- Front half of a toy robot's head; it frames the screen.
- Datum: middle of the joint with the rear shell, x across, y up, z forward.
- Rear shell: rounded oblong, half axes 81 x 57.8 (exponent 3.35), with a lip of 79.7 x 56.5, 1.6 high. Its ST2.9 screws arrive at z 6, at (±15, 44) and (±36, -44).
- Steel bracket: front face at z 22.9, holes for ST2.2 screws at (±69, ±18).
- Screen: 127 x 79 x 3.5, with 124 x 76, its corners rounded to radius 18, to stay visible. Foam strips, pressed to 1.4, lie between it and the bracket.
- Dark window in front: half axes 75.5 x 50.6, 2 thick.
- A proximity sensor looks out through two 6.5 holes at (±4.5, -44.5).
- Two stalks, 22 across, enter from above at x ±37.5, centred on the joint.
- Knocks from children; 30,000 a year.

The stack behind the screen sets the depth. From the bracket at z 22.9, 1.4 mm of foam and 3.5 mm of screen put the inside of the face at 27.8. With a 2.2 mm wall the window's seat lies at z 30. The rim goes on to 31.5, so the window is let in by 1.5 mm.

I mould the bezel in ABS, which takes knocks and thread-forming screws. Low ribs round the screen leave about 0.2 mm and keep it centred, while the foam holds it forward.

Four small bosses end on the bracket's face. Four longer ones run back to z 6 for the rear shell's screws, and ribs tie them to the wall because they stand so tall. A rebate 1.8 mm deep takes the shell's lip.

The stalks lie half in each shell, so the top edge has two half-round notches, with 0.3 mm of room.

The model, in CadQuery:

```python
"""Bezel."""

import math
import cadquery as cq

WALL = 2.2
DRAFT = 1
GAP = 0.2  # between mouldings
PILOT = 2.3
BOSS_D = 5.8
SMALL_PILOT = 1.7
SMALL_BOSS_D = 4.6
LIP, LIP_H = 0.9, 1.6
HEAD_A = 81
HEAD_B = 57.8
HEAD_FULLNESS = 3.35
BEZEL_CROWN = (31.5, 4.6, 6)
WINDOW_A, WINDOW_B, WINDOW_T, WINDOW_SEAT = 75.5, 50.6, 2, 30
SCREEN_OPENING, SENSOR_X, SENSOR_Y, SENSOR_D = (124, 76, 18), 4.5, -44.5, 6.5
SCREEN = (127, 79, 3.5)
FOAM_T = 2
BRACKET_SCREW = (69, 18)
SHELL_SCREWS, SHELL_SCREW_SEAT = [(15, 44), (-15, 44), (36, -44), (-36, -44)], 6
EAR_X = 37.5
EAR_R = 11


def polar(radius, angle):
    return radius * math.cos(math.radians(angle)), radius * math.sin(math.radians(angle))


def slope(angle):
    return math.tan(math.radians(angle))


SCREEN_BACK = WINDOW_SEAT - WALL - SCREEN[2]
BRACKET_FRONT = SCREEN_BACK - 0.7 * FOAM_T


def peg(d, root_z, tip_z, angle=DRAFT):
    """A boss or a core pin, d across at its tip and wider toward its root."""
    root_r = d / 2 + abs(tip_z - root_z) * slope(angle)
    return (
        cq.Workplane("XZ")
        .polyline([(0, root_z), (root_r, root_z), (d / 2, tip_z), (0, tip_z)])
        .close()
        .revolve(360, (0, 0), (0, 1))
    )


def pilot(d, mouth_z, end_z):
    """A cored hole for a thread-forming screw, d across at half its depth."""
    return peg(d - abs(end_z - mouth_z) * slope(0.6), mouth_z, end_z, 0.6)


def rib(a, b, width, root_z, tip_z, angle=DRAFT):
    """A rib from a to b, of that width at its root, reaching down to its tip."""
    dx, dy = b[0] - a[0], b[1] - a[1]
    root = cq.Plane(
        origin=((a[0] + b[0]) / 2, (a[1] + b[1]) / 2, root_z),
        xDir=(dx, dy, 0),
        normal=(0, 0, -1),
    )
    return cq.Workplane(root).rect(math.hypot(dx, dy), width).extrude(root_z - tip_z, taper=angle)


def rounded(fullness, angle):
    """A point on the unit rounded square; a fullness of 2 gives the circle."""
    u, v = polar(1, angle)
    return polar((abs(u) ** fullness + abs(v) ** fullness) ** (-1 / fullness), angle)


def oval(a, b, fullness, z=0):
    """A rounded oblong of half axes a and b."""
    points = [(a * u, b * v) for u, v in (rounded(fullness, 360 * k / 32 - 90) for k in range(32))]
    return cq.Workplane("XY", origin=(0, 0, z)).spline(
        points, periodic=True, parameters=list(range(33)), makeWire=True
    )


def corners(x, y):
    return [(x, y), (-x, y), (-x, -y), (x, -y)]


def crown_rows(crown, inset):
    """Sections (depth, a, b) of a head shell, from the parting to its flat end."""
    depth, across, up = crown
    rows = []
    for k in range(11):
        turn = math.radians(8 * k)
        along = math.sin(turn) / math.sin(math.radians(80))
        drawn_in = (1 - math.cos(turn)) / (1 - math.cos(math.radians(80)))
        lean = along * depth * slope(1.5 * DRAFT)
        rows.append((
            along * (depth - inset),
            HEAD_A - inset - lean - (across - depth * slope(1.5 * DRAFT)) * drawn_in ** 1.6,
            HEAD_B - inset - lean - (up - depth * slope(1.5 * DRAFT)) * drawn_in ** 1.6,
        ))
    return rows


def head_body(crown, inset=0):
    """The bezel, solid."""
    sections = [oval(a, b, HEAD_FULLNESS, depth).val() for depth, a, b in crown_rows(crown, inset)]
    return cq.Workplane(obj=cq.Solid.makeLoft(sections))


def ear_holes():
    return (
        cq.Workplane("XZ", origin=(0, HEAD_B + 2, 0))
        .pushPoints([(EAR_X, 0), (-EAR_X, 0)])
        .circle(EAR_R + 0.3)
        .extrude(11)
    )


def bezel_room(inset):
    above = cq.Workplane("XY", origin=(0, 0, WINDOW_SEAT - inset)).rect(200, 200).extrude(10)
    return head_body(BEZEL_CROWN, inset).cut(above)


inner = WINDOW_SEAT - WALL

# bosses for the bracket and the rear shell, and ribs round the screen
inside = cq.Workplane("XY")
for x, y in corners(*BRACKET_SCREW):
    inside = inside.union(peg(SMALL_BOSS_D, WINDOW_SEAT, BRACKET_FRONT).translate((x, y, 0)))
for x, y in SHELL_SCREWS:
    inside = inside.union(peg(BOSS_D, WINDOW_SEAT, SHELL_SCREW_SEAT, DRAFT / 2).translate((x, y, 0)))
    inside = inside.union(
        rib((x, y), (x, math.copysign(HEAD_B, y)), 1.5, WINDOW_SEAT, SHELL_SCREW_SEAT + 3, DRAFT / 2)
    )
for side in (1, -1):
    x, y = side * (SCREEN[0] / 2 + 0.8), side * (SCREEN[1] / 2 + 0.8)
    inside = inside.union(rib((x, -10), (x, 10), 1.2, inner + 0.5, inner - 2.8))
    for start in (-55, 43):
        inside = inside.union(rib((start, y), (start + 12, y), 1.2, inner + 0.5, inner - 2.8))
inside = inside.intersect(bezel_room(WALL / 2))

rebate = oval(HEAD_A - WALL + LIP + GAP, HEAD_B - WALL + LIP + GAP, HEAD_FULLNESS).extrude(LIP_H + GAP)
window = oval(WINDOW_A + 0.15, WINDOW_B + 0.15, HEAD_FULLNESS, WINDOW_SEAT).extrude(WINDOW_T)
screen_opening = (
    cq.Workplane("XY", origin=(0, 0, inner))
    .rect(*SCREEN_OPENING[:2])
    .extrude(WALL)
    .edges("|Z")
    .fillet(SCREEN_OPENING[2])
)
sensor_holes = (
    cq.Workplane("XY", origin=(0, 0, inner))
    .pushPoints([(SENSOR_X, SENSOR_Y), (-SENSOR_X, SENSOR_Y)])
    .circle(SENSOR_D / 2)
    .extrude(WALL)
)

bezel = (
    head_body(BEZEL_CROWN)
    .cut(bezel_room(WALL))
    .union(inside)
    .cut(rebate)
    .cut(window)
    .cut(screen_opening)
    .cut(sensor_holes)
    .cut(ear_holes())
)
for x, y in corners(*BRACKET_SCREW):
    bezel = bezel.cut(pilot(SMALL_PILOT, BRACKET_FRONT, inner + 0.8).translate((x, y, 0)))
for x, y in SHELL_SCREWS:
    bezel = bezel.cut(pilot(PILOT, SHELL_SCREW_SEAT, inner - 1).translate((x, y, 0)))

result = bezel
```
